Carry a 0.53 kg motor-and-pump unit on four rubber mounts. Datum: the chamber's axis, x along the motor, y to the back.

The pump's flat base covers x −20 to 6 and y ±22, with M3 threads 5.5 mm deep at x −11 and 1, y ±14. The motor, 42 mm across, reaches from there to x −80 and hangs 3 mm above your part. It needs cooling air from below, and its lead must be tied down near (−28, 28).

The mounts stand at x −52 and −4, y ±28.5, evenly about the centre of gravity. Each has a 9 mm waist in a groove 2 mm high. The case's panels are at y ±37.8. The unit runs at 3,000 rpm. 3,000 a year.

Base and mounts lie in one plane, so a flat plate is enough: laser-cut DC01 with no bends, zinc-plated after cutting. The mounts' grooves fix it at 2 mm thick.

The outline is 64.5 x 70 mm. At the motor's end, front and back it runs 6.5 mm past the mount centres, which leaves 2 mm of steel outside each 9 mm hole and 2.8 mm between plate and case panels. The other end stops level with the pump's base.

A window of 30 x 38 mm under the motor lets air rise to it, and leaves a rail 16 mm wide along each side to join the mounts. Four 3.4 mm holes take M3 screws from below: an 8 mm screw with a 0.5 mm washer enters the base by 5.5 mm, the full thread. A 6 x 2.5 mm slot at (−28, 28) takes a cable tie for the motor lead.

The model, in build123d:

```python
"""Pump bracket."""

from build123d import *

CLEAR_M3 = 3.4
CRANKCASE_END = 6
BASE_SCREWS = [(x, y) for x in (-11, 1) for y in (-14, 14)]
BRACKET_T, BRACKET_EDGE, TIE_X, TIE_Y = 2, 6.5, -28, 28
MOUNTS = [(x, y) for x in (-52, -4) for y in (-28.5, 28.5)]  # evenly about the centre of gravity
WAIST_D = 9
CUT = Mode.SUBTRACT

(x0, y0), (x1, y1) = MOUNTS[0], MOUNTS[-1]
with BuildPart() as bracket:
    with BuildSketch():
        with Locations((x0 - BRACKET_EDGE, y0 - BRACKET_EDGE)):
            RectangleRounded(CRANKCASE_END - x0 + BRACKET_EDGE, y1 - y0 + 2 * BRACKET_EDGE, BRACKET_EDGE, align=Align.MIN)
        with Locations(((x0 + x1) / 2 - 4, 0)):
            RectangleRounded(30, 38, BRACKET_EDGE, mode=CUT)  # lets air up to the motor
        with Locations((TIE_X, TIE_Y)):
            SlotOverall(6, 2.5, mode=CUT)  # for a cable tie
        with Locations(MOUNTS):
            Circle(WAIST_D / 2, mode=CUT)
        with Locations(BASE_SCREWS):
            Circle(CLEAR_M3 / 2, mode=CUT)
    extrude(amount=BRACKET_T)

result = bracket.part
```
